Two of the four rotors of a 135 g ducted quadcopter turn clockwise, seen from above. This is their propeller.
- Datum: shaft axis, z 0 at the motor's seat, which is 4 mm across.
- Shaft: 1.5 mm, standing 4.6 mm above the seat, knurled to 1.6 mm from z 0.9 to 4.2. The propeller must go on and come off without a screw.
- Duct: 33.6 mm radius at its narrowest. Keep at least 1.5 mm from it.
- The motor's bell, 16 mm across, ends 0.4 mm below the seat.
- Thrust: 0.33 N in hover at about 15,000 rpm, and twice that at 21,300 rpm, where the torque is about 5.4 mN·m.
- Beginners will fly it into walls and grass; it should bend before it breaks.
- 100,000 of this hand a year.

PA6 suits a blade that hits walls: it is tough and flexes. Moulding gives the twisted shape, alike every time, which keeps the balance.

The radius is 31.5 mm, 2.1 mm short of the duct. Three broad blades fill that small disc. The chord grows to 14.2 mm at mid-radius, and the pitch falls from 37 degrees inside the hub to about 14 at the tip, where the blade moves fastest. Thickness runs from 1.2 to 0.8 mm.

At 21,300 rpm a blade of about 0.3 g pulls with 0.0003 × 0.018 × 2,231² = 27 N. On some 8 mm² at the hub that is under 4 MPa.

The hub is 11 mm across and 6 mm high, cored from below so that it does not sink. Its inner post, 4 mm across, stands on the seat. The 1.5 mm bore is pressed over the knurl, whose ribs bite in and carry 5.4 / 0.8 = 7 N. A cone at the mouth starts the shaft.

The other two rotors take the mirror image of this propeller, which fits the same shaft, and without a mark only the slope of the blades would tell the two apart. On the wrong rotor it pushes its corner down and tips the drone over at take-off. So the top of the hub has "CW" moulded in, 2 mm high and 0.2 mm deep, between bore and rim. It stands there twice, on opposite sides, which keeps the balance. The designer of the mirror image is asked for "CCW" in the same size, and the drone's leaflet has to show that "CW" goes front left and rear right.

The part in build123d (millimetres):

```python
"""Propeller CW."""

import functools
import math
from build123d import *

UP = (Align.CENTER, Align.CENTER, Align.MIN)
SIDES = (1, -1)
SHAFT_D = 1.5
PROP_R = 31.5
HUB_D = 11
HUB_H = 6
NECK_D = 7.4
NECK_H = 0.5
BLADE_Z = 3.2
BLADE = ((3.9, 6.6, 37, 1.2), (9, 11.6, 26, 1.1), (15, 14.2, 20.5, 1), (22, 13.2, 18, 0.9), (28, 11.2, 15.5, 0.8), (32, 9.8, 14, 0.8))  # radius, chord, pitch angle, thickness
BLADE_CAMBER, BLADE_EDGE = 0.04, 0.6
MARK_DEPTH = 0.2
MARK = (((-0.7, -4), (-0.7, -3.7), (-1.4, -3.7), (-1.6, -3.5), (-1.6, -2.5), (-1.4, -2.3), (-0.7, -2.3), (-0.7, -2), (-1.5, -2), (-1.9, -2.4), (-1.9, -3.6), (-1.5, -4)),
        ((0.1, -4), (0.4, -4), (0.75, -2.6), (1.1, -4), (1.4, -4), (1.9, -2), (1.6, -2), (1.25, -3.4), (0.9, -2), (0.6, -2), (0.25, -3.4), (-0.1, -2), (-0.4, -2)))  # outlines of C and W


def polar(r, angle):
    return r * math.cos(math.radians(angle)), r * math.sin(math.radians(angle))


def holes(places, z0, z1, d):
    with Locations(*[(x, y, z0) for x, y in places]):
        Cylinder(d / 2, z1 - z0, align=UP, mode=Mode.SUBTRACT)


def blade_section(r, chord, angle, thick):
    """Three points on a blade's mean line, trailing edge first, and the way up from it."""
    along, up = Vector(0, *polar(1, angle)), Vector(0, *polar(1, angle + 90))
    middle = Vector(r, 0, BLADE_Z)
    return [middle + along * (k * chord / 2) + up * (BLADE_CAMBER * chord * (0.6 - abs(k))) for k in (-1, 0, 1)], Vector(0, 0, 0.5 / math.cos(math.radians(angle)))


@functools.cache
def make_propeller_ccw():
    with BuildPart() as blade:
        sections = []
        for row in BLADE:
            line, up = blade_section(*row)
            top, under = ([p + up * (s * t) for p, t in zip(line, (BLADE_EDGE, row[3], BLADE_EDGE))] for s in SIDES)
            sections.append(Wire([Edge.make_three_point_arc(*top), Edge.make_line(top[2], under[2]), Edge.make_three_point_arc(*under[::-1]), Edge.make_line(under[0], top[0])]))
        add(Solid.make_loft(sections))
        with BuildSketch():  # rounded tip
            with BuildLine():
                tip = Spline([(PROP_R - back, y) for back, y in ((5, -6.6), (1.2, -4.5), (0.2, -2.6), (0, 0), (0.2, 2.6), (1.2, 4.5), (5, 6.6))])
                Polyline(tip @ 1, (PROP_R - 10, 12), (0, 12), (0, -12), (PROP_R - 10, -12), tip @ 0)
            make_face()
        extrude(amount=HUB_H + 1, mode=Mode.INTERSECT)
    with BuildPart() as prop:
        with BuildSketch(Plane.XZ):
            Polygon((0, 0), (NECK_D / 2, 0), (HUB_D / 2 - 0.05, NECK_H), (HUB_D / 2, BLADE_Z), (HUB_D / 2 - 0.05, HUB_H - 0.2), (HUB_D / 2 - 0.25, HUB_H), (0, HUB_H), align=None)
        revolve(axis=Axis.Z)
        add([blade.part.rotate(Axis.Z, a) for a in (0, 120, 240)])
        with BuildSketch(Plane.XZ):  # hub cored from below
            Polygon((2, 0), (HUB_D / 2 - 1.1, 0), (HUB_D / 2 - 1.2, HUB_H - 1.2), (2.1, HUB_H - 1.2), align=None)
        revolve(axis=Axis.Z, mode=Mode.SUBTRACT)
        holes([(0, 0)], 0, HUB_H, SHAFT_D)
        Cone(SHAFT_D / 2 + 0.3, SHAFT_D / 2 - 0.2, 0.7, align=UP, mode=Mode.SUBTRACT)
    return prop.part


@functools.cache
def make_propeller_cw():
    with BuildPart() as prop:
        add(mirror(make_propeller_ccw(), Plane.XZ, mode=Mode.PRIVATE))
        with BuildSketch(Plane.XY.offset(HUB_H - MARK_DEPTH)):  # its hand, twice for balance
            with PolarLocations(0, 2):
                for letter in MARK:
                    Polygon(*letter, align=None)
        extrude(amount=MARK_DEPTH, mode=Mode.SUBTRACT)
    return prop.part


result = make_propeller_cw()
```
